A small robot's forearm hangs on its elbow drive and carries the hand. Positions in mm from the middle of the elbow axis, arm hanging.

- Drive: 42 across, 15 to each side. One end face has a 29 mm spigot, 1 high, and four M2.5 threads on a 37 mm circle. At the other end its cable and plug hang to 29 below the axis.
- Fork arms pass 18.5 to each side; their bridge is 25.3 above. Its flange starts 29.3 above and reaches 23 to front and rear. The elbow bends from 0 to 115°.
- A metal stop, 14 wide, is screwed to the drive's rear, from 38° below to 55° above level. It reaches a radius of 24.4, and more at its upper end, which leans on to 58° at a radius of 23.2.
- The wrist's stub, 16 across and 25 long, enters from below. The forearm ends 66 below, and an M2.5 screw enters the stub from the rear, 45 below.
- 9 N m peak torque; 0.25 kg held 128 from the axis. 200 a year.

The drive is the skeleton here, so the forearm can be a nylon shell around it. I sinter barrel and arm in one piece of PA12 and paint it.

The barrel is 46.4 across, 2.1 mm below the bridge, and 36 wide, 0.5 mm clear of each fork arm. At one end a 3 mm wall goes round the drive's spigot, with four sunk screws. Its hole is 29.3 mm: sintering holds only about ±0.3 mm, so at 29 mm, the spigot's own size, it could come out too tight. At 9 N m each takes 9 / (4 × 0.0185) = 122 N. The other end stays open, so the drive slides in from there.

A window 14.3 wide lets the metal stop lie on the drive itself, so its contact force goes into metal first. Below, the arm is hollow with a 2.2 mm wall, and the cable's end and plug hang in that space.

The last 27 mm are solid round a 16.3 mm socket for the wrist. Its screw's head is sunk from the rear. Shallow arches open the lower end at front and back.

At 115° the edge of the bridge's flange stands 29.3 × sin 65° − 23 × cos 65° = 16.8 mm from the arm's middle plane. With its front at 16.5 the arm would clear it by only 0.3 mm, which sintering and paint can use up, and would then rub. So its front lies at 16 mm, which leaves 0.8 mm.

CAD program (CadQuery, mm):

```python
"""Forearm. The barrel round the elbow module, and the hollow forearm with the wrist's socket."""

import math
import cadquery as cq

FOREARM = 66
LEAD = 0.3
GAP = 0.5
PRINT_PLAY = 0.15
CLEAR = {2.5: 2.9}  # ISO 273 medium
SINK = 2.24  # ISO 10642 head, times the thread
ARM_D = 42
ARM_LENGTH = 30
ARM_SPIGOT = 29
ARM_CASE_PCD = 37
PLATE = 3
CASE_SCREW = 2.5
BARREL_D = 46.4
STRAP = (14, 24.4)
STRAP_SPAN = (-38, 55)
FOREARM_ROWS = [(-FOREARM, 18, -16, 16, 2.5), (-52, 19, -16, 17, 2.5), (-38, 19.3, -16, 18, 2.5), (-22, 17.7, -16, 18, 2.5), (-8, 17.4, -16, 18, 2.5)]  # at 115° the front passes the edge of the bridge's flange
WRIST_SPIGOT = 16
WRIST_SCREW = 21
WRIST_ARCH = (22, 4)


def polar(r, angle):
    return r * math.cos(math.radians(angle)), r * math.sin(math.radians(angle))


def seat(d, depth):
    """A bore from z = 0 up, with a lead-in."""
    r = d / 2
    profile = [(0, 0), (r + LEAD, 0), (r, LEAD), (r, depth), (0, depth)]
    return cq.Workplane("XZ").polyline(profile).close().revolve(360, (0, 0, 0), (0, 1, 0))


def section(z, half, lo, hi, full, mid):
    """A superellipse at height z: half wide at y = mid, reaching from y = lo to hi."""
    edges = []
    for reach, way in ((hi - mid, 1), (lo - mid, -1)):
        turns = [k * math.pi / 400 for k in range(401)]
        fine = [cq.Vector(way * half * math.copysign(abs(math.cos(t)) ** (2 / full), math.cos(t)), mid + reach * (math.sin(t) ** (2 / full) if 0 < k < 400 else 0), z) for k, t in enumerate(turns)]
        run = [0]
        for a, b in zip(fine, fine[1:]):
            run.append(run[-1] + (b - a).Length)
        points = [fine[0]]
        for k in range(1, 12):
            s = run[-1] * k / 12
            i = next(i for i, r in enumerate(run) if r > s) - 1
            points.append(fine[i] + (fine[i + 1] - fine[i]) * ((s - run[i]) / (run[i + 1] - run[i])))
        ways = [cq.Vector(0, sign * way * run[-1] / 12, 0) for sign in (1, -1)]
        edges.append(cq.Edge.makeSpline([*points, fine[-1]], tangents=ways, parameters=list(range(13)), scale=False))
    return cq.Wire.assembleEdges(edges)


def even(rows, count):
    """Rows at even steps on curves through the given ones that never overshoot them."""
    steps = [math.hypot(b[0] - a[0], max(abs(v - u) for u, v in zip(a[1:4], b[1:4]))) for a, b in zip(rows, rows[1:])]
    rates = [[(v - u) / h for u, v in zip(a, b)] for a, b, h in zip(rows, rows[1:], steps)]
    slopes = [rates[0], *([2 * p * q / (p + q) if p * q > 0 else 0 for p, q in zip(a, b)] for a, b in zip(rates, rates[1:])), rates[-1]]
    out = []
    for i in range(count):
        s, k = i * sum(steps) / (count - 1), 0
        while k < len(steps) - 1 and s > steps[k]:
            s, k = s - steps[k], k + 1
        t, h = s / steps[k], steps[k]
        out.append([(1 + 2 * t) * (1 - t) ** 2 * a + t * (1 - t) ** 2 * h * p + t * t * (3 - 2 * t) * b + t * t * (t - 1) * h * q for a, b, p, q in zip(rows[k], rows[k + 1], slopes[k], slopes[k + 1])])
    return out


def skin(rows, inset=0, mid=0, count=20):
    """A smooth solid through rows (z, half width, y from, y to, fullness), or the same drawn in by a wall."""
    rows, inner = even(rows, count), []
    for k, row in enumerate(rows):
        a, b = rows[max(k - 1, 0)], rows[min(k + 1, count - 1)]
        slopes = [way * (b[i] - a[i]) / (b[0] - a[0]) for i, way in ((1, 1), (2, -1), (3, 1))]
        mean = sum(slopes) / 3
        shift = inset * mean / math.hypot(1, mean)
        shrink = [inset * math.hypot(1, s) - s * shift for s in slopes]
        inner.append((row[0] + shift, row[1] - shrink[0], row[2] + shrink[1], row[3] - shrink[2], row[4]))
    return cq.Solid.makeLoft([section(*row, mid) for row in inner])


half, socket, (low, high) = ARM_LENGTH / 2 + PLATE, WRIST_SCREW + 6, STRAP_SPAN

# barrel and hollow forearm
forearm = (
    cq.Workplane("YZ", origin=(-half, 0, 0))
    .circle(BARREL_D / 2)
    .extrude(2 * half)
    .edges("%CIRCLE")
    .fillet(0.8)
    .union(skin(FOREARM_ROWS, count=8))
)
hollow = (
    cq.Workplane("XY", origin=(0, 0, socket - FOREARM))
    .box(40, 40, FOREARM - socket - 10, centered=(True, True, False))
    .intersect(skin(FOREARM_ROWS, 2.2, count=8))
)
forearm = forearm.cut(hollow)

# elbow module: housing bore, spigot bore and countersunk case screws
housing = seat(ARM_D + 0.4, half + ARM_LENGTH / 2).rotate((0, 0, 0), (0, 1, 0), 90).translate((-half, 0, 0))
spigot = seat(ARM_SPIGOT + 2 * PRINT_PLAY, PLATE).rotate((0, 0, 0), (0, 1, 0), 90).translate((ARM_LENGTH / 2, 0, 0))  # a sintered hole can come out 0.3 too small
forearm = (
    forearm.cut(housing)
    .cut(spigot)
    .copyWorkplane(cq.Workplane("YZ", origin=(half, 0, 0)))
    .polarArray(ARM_CASE_PCD / 2, 45, 360, 4)
    .cskHole(CLEAR[CASE_SCREW], round(SINK * CASE_SCREW + 0.1, 1), 90, depth=PLATE)
)

# strap window and the hole below it
strap_width = STRAP[0] + 2 * PRINT_PLAY
start, end = low - 1, high + 4
window = (
    cq.Workplane("YZ", origin=(-strap_width / 2, 0, 0))
    .moveTo(0, 0)
    .lineTo(*polar(STRAP[1], start))
    .threePointArc(polar(STRAP[1], (start + end) / 2), polar(STRAP[1], end))
    .close()
    .extrude(strap_width)
)
pocket = cq.Workplane("ZX", origin=(0, 19, -BARREL_D / 2 + 2)).circle(1.5).extrude(-4)
forearm = forearm.cut(window).cut(pocket)

# wrist socket, arches and screw
forearm = forearm.cut(seat(WRIST_SPIGOT + LEAD, socket).translate((0, 0, -FOREARM)))
inner = WRIST_SPIGOT / 2 + 2
arch = cq.Workplane().box(WRIST_ARCH[0], 20 - inner, 2 * WRIST_ARCH[1]).edges("|Y").fillet(WRIST_ARCH[1] - GAP)
for side in (-1, 1):
    forearm = forearm.cut(arch.translate((0, side * (20 + inner) / 2, -FOREARM)))
forearm = (
    forearm.copyWorkplane(cq.Workplane("ZX", origin=(0, 18, WRIST_SCREW - FOREARM)))
    .pushPoints([(0, 0)])
    .cboreHole(CLEAR[2.5], 5.4, 5, depth=11)
)

result = forearm
```
